- The turning outlet of a suction pool cleaner: the pool hose pushes onto one end, and the other runs in a bush in the cleaner's neck.
- Datum: outer end of the bush, on the swivel's axis; outward is positive.
- Bush: bore 42 mm, from −17 to 0.
- Bearing ring: fills 0 to 3 mm at 24.6 mm from the axis, with a 4° conical face opening outward; bore 42 mm, outside 57.2 mm.
- Retainer: a ring 5 mm long, bore 40.4 mm, that snaps on behind the bush with 0.3 mm of play. It must carry a 40 N pull on the hose.
- The neck is free inside back to −45, at least 48 mm across.
- Hose cuff: 32 mm deep, bore 38 mm at the mouth, 37.6 mm at 27 mm depth. It must go on by hand and stay on.
- Flow: 100 L/min with leaves in it; the feeding tube has a 32 mm bore.
- Suction pulls it inward with 35 N. Chlorine, sun, 100,000 a year.

Leaves that have passed the feeding tube mustn't stop here, so the bore is 32.8 mm at its narrowest and widens toward the inner end. Walls of about 3 mm fit between that bore and both the hose and the bush.

The journal is 41.4 mm in diameter, 0.3 mm a side free in the bush. A flange 59 mm across and 3 mm thick takes the suction on a 4° face that matches the bearing ring. Behind the bush a cone leads the retainer over a lip 0.6 mm high into its groove. The overlap of 0.5 mm gives 64 mm², so 40 N is 0.6 MPa.

The hose seat tapers from 38.8 to 38.2 mm and is about 0.3 mm a side tight in the cuff. Two beads 0.3 mm high add grip; the hold against 40 N needs a test. Three ribs of 44.4 mm give the hand a hold.

PP is tough and stands pool water, but plain PP turns brittle in the sun, so it must be a UV-stabilised grade. It is injection moulded in two side halves, with a core from the inner end and a slide at the tip.

The part in CadQuery (millimetres):

```python
"""Spigot, turned about X, which runs outward; u is a place along it. The brief's datum, the outer end of the bush, is at u = 630 (ring_u)."""

import math
import cadquery as cq

least_draft = 0.6
play = 0.3
lead_in = 0.5
neck_to = 626
bush_flange = 4
bush_from = 613
bush_bore_r = 21
ring_t = 1.8
ring_pad_at = 24.6
ring_pad_h = 0.6
thrust_angle = 4  # the draft of the spigot's flange, which the ring's pads and the bush share
spigot_flange_r, spigot_flange_t = 29.5, 3
spigot_to, spigot_beads, spigot_bead_h = 695, (677, 687), 0.3  # 27 inside the cuff
spigot_r, spigot_tip_r, spigot_bore_r = 19.4, 19.1, 16.4  # takes the cuff of a 38 mm (1 1/2 inch) pool hose
spigot_ribs, spigot_rib_r = (643, 650, 657), 22.2
tail_from = 603
retainer_seat_r = 20.1
retainer_h = 5
bead = 0.6
core_slope = math.tan(math.radians(least_draft))
ring_u = neck_to + bush_flange
spigot_u = ring_u + ring_t + 2 * ring_pad_h


def outline(corners):
    """Straight lines through the corners, with arcs at those that have a radius."""
    points = [cq.Vector(*c[:2]) for c in corners]
    section = cq.Workplane("XZ").moveTo(points[0].x, points[0].y)
    for k in range(1, len(corners)):
        point = points[k]
        if len(corners[k]) < 3:
            section = section.lineTo(point.x, point.y)
            continue
        back = (points[k - 1] - point).normalized()
        ahead = (points[(k + 1) % len(points)] - point).normalized()
        reach = corners[k][2] / math.tan(back.getAngle(ahead) / 2)
        first, last = point + back * reach, point + ahead * reach
        section = section.lineTo(first.x, first.y).tangentArcPoint((last.x, last.y), relative=False)
    return section.close()


def thrust_cone(r):
    """How much thicker each side of the thrust bearing is at this radius than at the middle of its pads."""
    return (r - ring_pad_at) * math.tan(math.radians(thrust_angle))


retainer_to = bush_from - play


def spigot_taper(u):
    """The radius of the hose's seat."""
    return spigot_tip_r + (spigot_r - spigot_tip_r) * (spigot_to - lead_in - u) / (spigot_to - lead_in - spigot_ribs[-1] - 1.5)


def make_spigot():
    wide = spigot_bore_r + (spigot_to - tail_from) * core_slope
    bore = [(spigot_to, spigot_bore_r), (tail_from + 3, wide), (tail_from, wide + 1)]
    journal, groove, top = bush_bore_r - play, retainer_to - retainer_h - play, spigot_u + spigot_flange_t
    tail = [
        (tail_from, retainer_seat_r - 0.5),
        (groove - 1, retainer_seat_r + bead),
        (groove, retainer_seat_r + bead),
        (groove, retainer_seat_r),
        (retainer_to, retainer_seat_r),
        (retainer_to, journal),
    ]
    flange = [
        (spigot_u + thrust_cone(journal), journal),
        (spigot_u + thrust_cone(spigot_flange_r), spigot_flange_r),
        (top - 0.2, spigot_flange_r, 0.8),
        (top + 0.6, spigot_r, 1),
    ]
    ribs = [c for u in spigot_ribs for c in ((u - 1.5, spigot_r), (u - 1, spigot_rib_r, 0.9), (u + 1, spigot_rib_r, 0.9), (u + 1.5, spigot_r))]
    beads = [c for u in spigot_beads for c in ((u - 0.4, spigot_taper(u - 0.4)), (u, spigot_taper(u) + spigot_bead_h), (u + 2, spigot_taper(u + 2)))]
    tip = [(spigot_to - lead_in, spigot_tip_r), (spigot_to, spigot_tip_r - lead_in)]
    return outline([*tail, *flange, *ribs, *beads, *tip, *bore]).revolve(360, (0, 0, 0), (1, 0, 0))


result = make_spigot()
```
